Two of these plates tie together the sides of a snow blower's frame and carry the shaft that shifts its speeds. They stand 34 mm apart, face to like face, and should be identical. That makes 6,000 a year.

Heights are from the ground, and y is to the left of the machine's centre.
- The frame sides' inner faces are at y = ±125, and their lower edge is at 95 mm. A cover closes the frame just below.
- The 12 mm shift shaft runs through both plates at y = 8, height 118, and rocks in them. Its fork pushes sideways with up to 217 N, shared by the two.
- A return spring hooks into the front plate at y = 70, height 106, and pulls forward with about 50 N.
- A 1.6 mm control wire passes straight through at y = −108, height 108, and must not rub.
- A gear turns above y = −106 to −93; stay below 135 mm there.

A flat plate does all of this, so there is nothing to bend. It is 3 mm S235, blanked in one stroke with its holes, welded between the frame sides and powder coated with the shaft hole masked.

It is 250 mm long to meet both sides, and 25 mm high over most of its length, from 95 to 120 mm. That leaves 15 mm under the gear's limit. The shaft hole's upper edge lies at 124 mm, so a straight strip would be cut open there. A hump rises to 135 mm round the shaft and leaves about 11 mm of steel above the hole.

The shaft hole is 12.4 mm, free enough for a shaft that only rocks and for two plates welded in line. The wire gets an 8 mm hole, with 3.2 mm clear all round. The spring's hook gets 4 mm. Both plates carry every hole, though only the front one uses the spring's, so that they are one part and can't be mixed up.

CAD program (CadQuery, mm):

```python
"""Cross plate."""

import cadquery as cq

PLATE = 3
FRAME_HALF = 128
FRAME_LOW = 95
INSIDE = FRAME_HALF - PLATE
FRICTION_Y = -18
GROOVE_Y = 26
SHIFT_D = 12
SHIFT_Z = 118
CABLE_HOLES = [(88, 352), (-108, 108)]


def holes(d, *points):
    """Round holes through the plate, as a tool to cut with."""
    return cq.Workplane("YZ").pushPoints(points).circle(d / 2).extrude(PLATE)


SWING_SPRING = (70, 106)

result = (
    cq.Workplane("YZ")
    .polyline([(-INSIDE, FRAME_LOW), (INSIDE, FRAME_LOW), (INSIDE, 120), (50, 120), (30, 135), (-10, 135), (-30, 120), (-INSIDE, 120)])
    .close()
    .extrude(PLATE)
    .cut(holes(SHIFT_D + 0.4, (FRICTION_Y + GROOVE_Y, SHIFT_Z)))
    .cut(holes(4, SWING_SPRING))
    .cut(holes(8, CABLE_HOLES[1]))
)
```
